Half the light of a ring of UV-C tubes shines inward and is lost. We want a central mast that sends it out again and also carries the tower's head.

The tubes are 26 mm thick and stand on a 230 mm circle round the mast's axis. The mast stands in a round seat of 160.8 mm in the foot ring and fits into an equal seat in the head. Each seat is 4 mm deep, and their floors are 883.4 mm apart. Inside, bolt heads reach 73 mm from the axis, and lamp leads run up the middle. Three M6 rods on a 136 mm circle pull head and foot together with 3 kN in all.

Someone may push the tower sideways with 50 N, 962 mm above the lower seat. The surface is wiped with disinfectant. 20 a year.

Bare aluminium reflects 254 nm light well and does not age under it, whereas paint would absorb much of it. The mast is therefore a 6063-T6 tube, polished to a mirror and left uncoated. Chlorine bleach and alkaline cleaners would pit and dull it, so it must be wiped with 70 % alcohol, which leaves it bright, and the robot's instructions must say so.

A stock tube of 160 mm needs only sawing to 883.4 mm. It enters the seats with 0.8 mm of play, and the rods clamp its square ends against their floors, so it has no holes or threads. It stands 22 mm inside the tubes.

The wall is 1.5 mm, which leaves 5.5 mm to the bolt heads. The push bends the foot with 50 × 0.962 = 48 N m. On a section modulus of 29,300 mm³ that is 1.6 N/mm², and the rods add 3,000 / 747 = 4 N/mm². An end would start to lift only below 2 × 48,100 / 79 = 1.2 kN of clamping, so 3 kN holds it firmly.

The part in OpenSCAD (millimetres):

```openscad
// Column. The mirror behind the tubes, and the tower's mast.

$fn = 240;

SKIN = 2;  // the collar's sheet, between the lower lamp plate and the foot ring
COLLAR_Z = 466;
LAMP_L = 894.6;
LAMP_PLAY = 0.8;  // between the holders, for the longest tube of its standard
HOLDER_H = 14;
LAMP_PLATE_T = 4;
COLUMN_D = 160;
COLUMN_WALL = 1.5;
COLUMN_SEAT = 4;
FOOT_H = 12;
HEAD_H = 26;
LOWER_PLATE_Z = COLLAR_Z - SKIN - LAMP_PLATE_T;
COLUMN_Z = COLLAR_Z + FOOT_H - COLUMN_SEAT;
LAMP_Z = LOWER_PLATE_Z + HOLDER_H;
UPPER_PLATE_TOP = LAMP_Z + LAMP_L + LAMP_PLAY + HOLDER_H;
HEAD_Z = UPPER_PLATE_TOP - LAMP_PLATE_T - HEAD_H;
COLUMN_L = HEAD_Z + COLUMN_SEAT - COLUMN_Z;

module column() {
    linear_extrude(height = COLUMN_L)
        difference() {
            circle(d = COLUMN_D);
            circle(r = COLUMN_D / 2 - COLUMN_WALL);
        }
}

column();
```
